The dry compartment of a pool cleaner needs a lower half, 20,000 a year, to hold a lithium pack of 40 x 70 x 57 mm under 20 kPa of chlorinated water, and against 40 kPa from within, at which a relief valve in the upper half lets out a venting cell's gas. From its underside, it passes a 110.6 mm bore at 42 to 54 mm, presses a seal to 2.8 mm on the ring round that bore, and at 68 mm meets the upper half, which has a 118 mm bore, eight 2.9 mm screws on a 142 mm circle and a flat face for a 123 x 3 mm O-ring. Its floor takes a 12.6 mm button boot and a 12 mm charging socket, each 37 mm from the axis on opposite sides, and a 7 mm lens and two 3 mm contact pins 16 mm apart, 44 mm from it on the other two; fittings hang 10 mm below and mustn't touch the deck when it is set down. More 2.9 mm screws hold three neighbours: a hood that clamps the pack, at four places 11 mm above the underside, 60 mm apart along the line from button to socket and 54 mm across it; the switch's holder, 10 mm above the underside and 15 mm to either side of the button; and the strap of the socket's cap, 5.5 mm below the underside and 16 mm from the axis toward the button.

A lithium pack calls for a flame-retardant grade, and the many bosses and holes call for moulding, so it is PC-ABS V0 with 3 mm walls. As a simply supported disc of 51 mm radius, the floor sees 7 MPa at 20 kPa and 14 MPa at the 40 kPa of a venting cell. Doubled at the holes, that stays under 30 MPa, which is still acceptable for so short a time, as PC-ABS yields at about 50 MPa.

The O-ring groove is 4 mm wide and 2.3 mm deep, which squeezes the cord by 0.7 mm. A rim inside it enters the upper half with 0.25 mm of play and centres the joint. Gussets at the eight screws keep the flange flat on the ring. A shoulder 56.8 mm up presses the seal below it.

Four curved feet, 11 mm high, keep the fittings off the deck, and the gaps between them let air escape. The contact pins are moulded in, and each has a small well for potting, because plastic alone doesn't seal reliably on steel. Low ribs locate the battery.

CAD program (FreeCAD, mm):

```python
"""Pod cup, the lower half of the dry compartment. Its underside is at z = 24, and its feet stand on z = 13."""

import math
import FreeCAD as App
import Part
from FreeCAD import Vector

BOTTOM = 13
DRAFT = 0.6
DEEP_DRAFT = 1.1
PILOT, CLEAR, BOSS = 2.3, 3.3, 6.4
FILTER_Z = 66
FILTER_H = 12
WELL_SEAL_SQUEEZED = 2.8
POD_R, POD_WALL, POD_DRAFT, POD_SPLIT, FLANGE_R, FLANGE_T = 62, 3, 1, 92, 69, 4
POD_SCREWS = 8
POD_SCREW_R = 71
POD_EAR_R = 5
POD_RING_BORE, POD_RING_CORD, POD_GROOVE_W, POD_GROOVE_DEEP = 123, 3, 4, 2.3
CUP_R, CUP_Z, NECK_R, FOOT_R, FOOT_T, FOOT_GAP = 55, 24, 59.5, 49.5, 2.2, 26
CUP_FLOOR, SHOULDER_Z = CUP_Z + POD_WALL, FILTER_Z + FILTER_H + WELL_SEAL_SQUEEZED
PACK_X = 40
PACK_Y = 70
CARRIER_FOOT_Z = 35
CARRIER_FEET = [(x, y) for x in (-30, 30) for y in (-27, 27)]
SWITCH_X = 37
HOLDER_Z = 34
HOLDER_YS = (-15, 15)
BOOT_D = 12.6
SOCKET_X = -37
SOCKET_D = 12
LENS_Y = -44
LENS_D = 7
CONTACTS, CONTACT_D, CONTACT_L, CONTACT_HEAD, CONTACT_HEAD_H = [(-8, 44), (8, 44)], 3, 15, 5.2, 1.5
CONTACT_GROOVE_D, CONTACT_GROOVE, POTTING_D, POTTING_Z, POTTING_H = 2.5, (3, 4.2), 6.4, 29, 4
TETHER_X = 16
TETHER_Z = 18.5
ORIGIN, UP, DOWN, ENDS = Vector(0, 0, 0), Vector(0, 0, 1), Vector(0, 0, -1), (-1, 1)


def slope(angle):
    return math.tan(math.radians(angle))


def polar(r, angle):
    return r * math.cos(math.radians(angle)), r * math.sin(math.radians(angle))


def post(at, d, length, way=UP, draft=DRAFT):
    """A boss or cored hole: d across where it starts, narrowing along way."""
    if draft:
        return Part.makeCone(d / 2, d / 2 - length * slope(draft), length, Vector(*at), way)
    return Part.makeCylinder(d / 2, length, Vector(*at), way)


def posts(spots, z, d, length, way=UP, draft=DRAFT):
    return [post((x, y, z), d, length, way, draft) for x, y in spots]


def block(at, w, h, length, way=UP, draft=DRAFT):
    """A rib, pad or pocket, w by h where it starts, that narrows along way."""
    t = length * slope(draft)
    solid = Part.makeWedge(-w / 2, 0, -h / 2, t - h / 2, t - w / 2,
                           w / 2, length, h / 2, h / 2 - t, w / 2 - t)
    solid.rotate(ORIGIN, Vector(1, 0, 0), 90 * way.z)
    solid.translate(Vector(*at))
    return solid


def turned(points):
    """A solid of revolution about the z axis, from (r, z) corners."""
    half = Part.makePolygon([Vector(r, 0, z) for r, z in points + points[:1]])
    return Part.Face(half).revolve(ORIGIN, UP, 360)


POD_SCREW_ANGLES = [(k + 0.5) * 360 / POD_SCREWS for k in range(POD_SCREWS)]
POD_SCREW_SPOTS = [polar(POD_SCREW_R, angle) for angle in POD_SCREW_ANGLES]


def pod_flange(z):
    """The flange below z, with an ear round each screw."""
    low, small = z - FLANGE_T, POD_EAR_R - FLANGE_T * slope(2)
    disc = post((0, 0, z), 2 * FLANGE_R, FLANGE_T, DOWN, 2)
    tip = Part.makeCone(small, POD_EAR_R, FLANGE_T, Vector(POD_SCREW_R, 0, low), UP, 180)
    tip.rotate(Vector(POD_SCREW_R, 0, 0), UP, -90)
    section = Part.makePolygon([Vector(POD_R, y, h) for y, h in (
        (-POD_EAR_R, z), (POD_EAR_R, z), (small, low), (-small, low), (-POD_EAR_R, z))])
    root = Part.Face(section).extrude(Vector(POD_SCREW_R - POD_R, 0, 0))
    ear = root.fuse(tip).removeSplitter()
    return disc.fuse([ear.rotated(ORIGIN, UP, angle) for angle in POD_SCREW_ANGLES]).removeSplitter()


def make_water_contact():
    """Its head lies on the pod's underside at z = 0; the plastic shrinks into its groove, potting seals its shank, and a push-on crimp takes its tail."""
    r, neck, (low, high) = CONTACT_D / 2, CONTACT_GROOVE_D / 2, CONTACT_GROOVE
    pin = turned([(0, -CONTACT_HEAD_H), (CONTACT_HEAD / 2, -CONTACT_HEAD_H), (CONTACT_HEAD / 2, 0), (r, 0), (r, low), (neck, low), (neck, high), (r, high), (r, CONTACT_L), (0, CONTACT_L)])
    rim = [e for e in pin.Edges if isinstance(e.Curve, Part.Circle) and abs(e.CenterOfMass.z + CONTACT_HEAD_H) < 0.01]
    return pin.makeFillet(0.5, rim)


def make_pod_cup():
    high, groove = POD_SPLIT - CUP_Z, (POD_RING_BORE + POD_RING_CORD) / 2
    cup = post((0, 0, POD_SPLIT), 2 * CUP_R, high, DOWN, POD_DRAFT)
    cup = cup.makeFillet(3, [e for e in cup.Edges if abs(e.CenterOfMass.z - CUP_Z) < 0.01])
    # A shoulder presses the seal onto the ring below it, and gussets keep the flange on the O-ring
    shoulder = post((0, 0, POD_SPLIT), 2 * NECK_R, POD_SPLIT - SHOULDER_Z, DOWN, POD_DRAFT)
    cup = cup.fuse(shoulder).removeSplitter()
    cup = cup.fuse(pod_flange(POD_SPLIT)).removeSplitter()
    under, foot = POD_SPLIT - FLANGE_T + 1, SHOULDER_Z + 0.5
    side = Part.makePolygon([Vector(x, -2, z) for x, z in (
        (NECK_R - 2, under), (POD_SCREW_R - 3, under), (NECK_R + 1, foot), (NECK_R - 2, foot), (NECK_R - 2, under))])
    gusset = Part.Face(side).extrude(Vector(0, 4, 0))
    gusset = gusset.common(block((CUP_R, 0, under), 40, 2.2, under - foot, DOWN, DEEP_DRAFT))
    cup = cup.fuse([gusset.rotated(ORIGIN, UP, angle) for angle in POD_SCREW_ANGLES]).removeSplitter()
    pilot = POD_R - POD_WALL - 0.25
    cup = cup.fuse(turned([(NECK_R - POD_WALL, POD_SPLIT), (pilot, POD_SPLIT), (pilot - 0.1, POD_SPLIT + 2.4), (pilot - 0.6, POD_SPLIT + 3), (pilot - 2.1, POD_SPLIT + 3)]))
    cup = cup.cut(post((0, 0, POD_SPLIT), 2 * (CUP_R - POD_WALL), high - POD_WALL, DOWN, POD_DRAFT))
    cup = cup.cut(post((0, 0, POD_SPLIT), 2 * (NECK_R - POD_WALL), POD_SPLIT - SHOULDER_Z - POD_WALL, DOWN, POD_DRAFT))
    # Four feet keep button and socket off the deck; air escapes between them
    feet = turned([(FOOT_R + s * FOOT_T / 2, z) for s, z in ((-1, CUP_Z), (-0.7, BOTTOM), (0.7, BOTTOM), (1, CUP_Z))])
    for w, h in ((4 * FOOT_R, FOOT_GAP), (FOOT_GAP, 4 * FOOT_R)):
        feet = feet.cut(block((0, 0, BOTTOM), w, h, CUP_Z - BOTTOM, draft=5))
    cup = cup.fuse([
        feet,
        post((TETHER_X, 0, CUP_Z), BOSS, CUP_Z - TETHER_Z, DOWN),
        post((TETHER_X, 0, CUP_FLOOR), BOSS, 1.6),
    ]).removeSplitter()
    cup = cup.cut(post((TETHER_X, 0, TETHER_Z), PILOT, 8.1, draft=0))
    cup = cup.cut(turned([(groove + s * POD_GROOVE_W / 2, POD_SPLIT - z) for s, z in ((-1.02, 0), (-1, POD_GROOVE_DEEP), (1, POD_GROOVE_DEEP), (1.02, 0))]))
    cup = cup.cut(posts(POD_SCREW_SPOTS, POD_SPLIT, CLEAR + 0.2, FLANGE_T, DOWN, 1))
    for spots, top in ((CARRIER_FEET, CARRIER_FOOT_Z), ([(SWITCH_X, y) for y in HOLDER_YS], HOLDER_Z)):
        cup = cup.fuse(posts(spots, CUP_FLOOR, BOSS, top - CUP_FLOOR))
        cup = cup.cut(posts(spots, top, PILOT, top - CUP_FLOOR + 0.6, DOWN, 0))
    # Ribs round the foot of the battery
    ribs = []
    for end in ENDS:
        ribs.append(block((end * (PACK_X / 2 + 1.4), 0, CUP_FLOOR), 1.8, 30, 6, draft=1))
        ribs.append(block((0, end * (PACK_Y / 2 + 1.4), CUP_FLOOR), 24, 1.8, 6, draft=1))
    cup = cup.fuse(ribs)
    cup = cup.fuse(posts(CONTACTS, CUP_FLOOR, POTTING_D + 3.2, POTTING_Z + POTTING_H - CUP_FLOOR, draft=1))
    cup = cup.cut(posts(CONTACTS, POTTING_Z + POTTING_H, POTTING_D, POTTING_H, DOWN, 2))
    contact = make_water_contact()
    cup = cup.cut([contact.translated(Vector(x, y, CUP_Z)) for x, y in CONTACTS])
    for x, y, d in ((SWITCH_X, 0, BOOT_D + 0.4), (SOCKET_X, 0, SOCKET_D + 0.2), (0, LENS_Y, LENS_D + 0.2)):
        cup = cup.cut(post((x, y, CUP_Z), d, POD_WALL, draft=0))
    return cup.removeSplitter()


result = make_pod_cup()
Part.show(result)
```
